- Roof of a quadcopter's electronics bay, and seat for its battery and payload. 500 a year.
- Datum: aircraft centre, x forward, y left.
- Rests on M3 threaded posts, 6 across, at x -99.5 (y ±15), x ±34 (y ±16.5) and x 110.5 (y ±18).
- Takes 2 high tabs from upright plates below: 7.8 x 2 at x 85.8 and 101.8, y ±17.7; 7.3 x 2.5 at x 46.8 and 68, y -2.8.
- Load: 84 N downward, spread over x ±40.
- A 16 mm strap passes round it at x 0 and must not creep.
- Propeller discs of 190.5 turn at its height, centred at x ±102.9, y ±122.6.
- At the nose a camera, pivoted at x 97, looks up to 45 degrees.
- At the tail two 4.3 mm battery leads rise along the centreline.

The discs come within 27.3 of the centreline, so I keep the plate 43.5 wide there, which leaves 5.6. It is routed from 2 mm carbon-epoxy plate.

With all 84 N between the middle posts, 68 apart, the stress is 84 x 68 / 8 / (43.5 x 2² / 6) = 25 MPa, far below the plate's 600.

Two pairs of shoulders widen it to 50. The straight neck between them is 19 long and keeps the 16 mm strap in place.

The nose is notched back to x 100.2 so that the tilted lens sees out. The tail notch widens from 11 to 24.4 for the battery leads.

Each slot is 0.3 longer and wider than its tab, with 1.6 dog-bone corners, because a round cutter can't leave a square one. Twelve windows take out weight. The narrowest land is 2.15, beside the front post holes. The upper rim has a 0.4 chamfer.

The model, in FreeCAD:

```python
"""Top plate."""

import math
import FreeCAD as App
import Part
from FreeCAD import Vector

TOP_T = 2
EDGE_BREAK = 0.4
M3_HOLE = 3.2
BODY_HALF, NOSE_X, TAIL_X = 21.75, 114.7, -106
NOSE_FORK = [(NOSE_X, BODY_HALF, 2), (NOSE_X, 13.8, 2), (100.2, 9.4, 2.5)]  # corners are x, y, radius
TAIL_FORK = [(-85.5, 5.5, 2), (TAIL_X, 12.2, 2), (TAIL_X, BODY_HALF, 2)]
SHOULDER = [(10.4, BODY_HALF, 2), (13.6, 25, 1.5), (31.7, 25, 1.5), (35, BODY_HALF, 2)]
TAIL_POST_X, TAIL_POST_Y = -99.5, 15
POSTS = [(x, side * y) for x, y in ((TAIL_POST_X, TAIL_POST_Y), (-34, 16.5), (34, 16.5), (110.5, 18)) for side in (1, -1)]
WINDOW_IN, WINDOW_OUT, WINDOW_R = 7, 15, 2.2
WINDOWS = [(14, 24.3, 28.3, 18), (35, 53.5, 49.5, 39), (63.5, 73.5, 69.5, 59.5)]  # x of the two inner, then the two outer corners
SIDE_T, SIDE_Y = 2, 17.7
TAB_XS, TAB_L, TAB_PLAY = (85.8, 101.8), 7.8, 0.15
WEB_T, WEB_Y, WEB_TAB_XS, WEB_TAB_L = 2.5, -2.8, (46.8, 68), 7.3  # the upright plate in the front bay
RELIEF_D, RELIEF_IN = 1.6, (0.75, 0.25)  # dog-bone corners: drill, and its centre inside the corner


def arc_face(arcs):
    """A face bounded by arcs (start, middle, end) and the straight lines between them."""
    edges = []
    for i, (start, middle, end) in enumerate(arcs):
        edges.append(Part.LineSegment(arcs[i - 1][2], start).toShape())
        edges.append(Part.Arc(start, middle, end).toShape())
    return Part.Face(Part.Wire(edges))


def outline(corners):
    """A face through corners (x, y, radius)."""
    points = [Vector(x, y, 0) for x, y, r in corners]
    arcs = []
    for i, (x, y, radius) in enumerate(corners):
        corner = points[i]
        back = (points[i - 1] - corner).normalize()
        ahead = (points[(i + 1) % len(points)] - corner).normalize()
        half_angle = back.getAngle(ahead) / 2
        setback = radius / math.tan(half_angle)
        inward = (back + ahead).normalize()
        arcs.append((corner + back * setback,
                     corner + inward * (radius / math.sin(half_angle) - radius),
                     corner + ahead * setback))
    return arc_face(arcs)


def both_sides(half):
    """The corners of one side, then their mirror image in the x axis."""
    return half + [(x, -y, r) for x, y, r in reversed(half) if y]


def square(pitch, x=0):
    return [(x + a * pitch / 2, b * pitch / 2) for a, b in ((1, 1), (1, -1), (-1, -1), (-1, 1))]


def dog_bone(length, width):
    r = RELIEF_D / 2
    cx, cy = length / 2 - RELIEF_IN[0], width / 2 - RELIEF_IN[1]
    on_side = (cx - math.sqrt(r**2 - RELIEF_IN[1]**2), width / 2)
    on_end = (length / 2, cy - math.sqrt(r**2 - RELIEF_IN[0]**2))
    middle = (cx + r * math.sqrt(0.5), cy + r * math.sqrt(0.5))
    arcs = []
    for a, b in square(2):
        arc = [Vector(a * x, b * y, 0) for x, y in (on_side, middle, on_end)]
        arcs.append(arc if a * b > 0 else arc[::-1])
    return arc_face(arcs)


def top_rim(part):
    """The outer edges of a plate's upper face."""
    return [e for e in part.Edges if e.CenterOfMass.z > TOP_T - 1e-4]


SLOTS = [((x, y), (length + 2 * TAB_PLAY, thick + 2 * TAB_PLAY))  # place and size
         for xs, ys, length, thick in ((TAB_XS, (SIDE_Y, -SIDE_Y), TAB_L, SIDE_T), (WEB_TAB_XS, (WEB_Y,), WEB_TAB_L, WEB_T)) for x in xs for y in ys]

edge = TAIL_FORK + [(-x, y, r) for x, y, r in reversed(SHOULDER)] + SHOULDER + NOSE_FORK
plate = outline(both_sides(edge)).extrude(Vector(0, 0, TOP_T))
plate = plate.makeChamfer(EDGE_BREAK, top_rim(plate))

openings = []
for xs in WINDOWS:
    for a, b in square(2):
        window = outline([(a * x, b * y, WINDOW_R) for x, y in zip(xs, (WINDOW_IN, WINDOW_IN, WINDOW_OUT, WINDOW_OUT))])
        openings.append(window.extrude(Vector(0, 0, TOP_T)))
for (x, y), size in SLOTS:
    openings.append(dog_bone(*size).translated(Vector(x, y, 0)).extrude(Vector(0, 0, TOP_T)))
for x, y in POSTS:
    openings.append(Part.makeCylinder(M3_HOLE / 2, TOP_T, Vector(x, y, 0)))
plate = plate.cut(openings)

result = plate
Part.show(result)
```
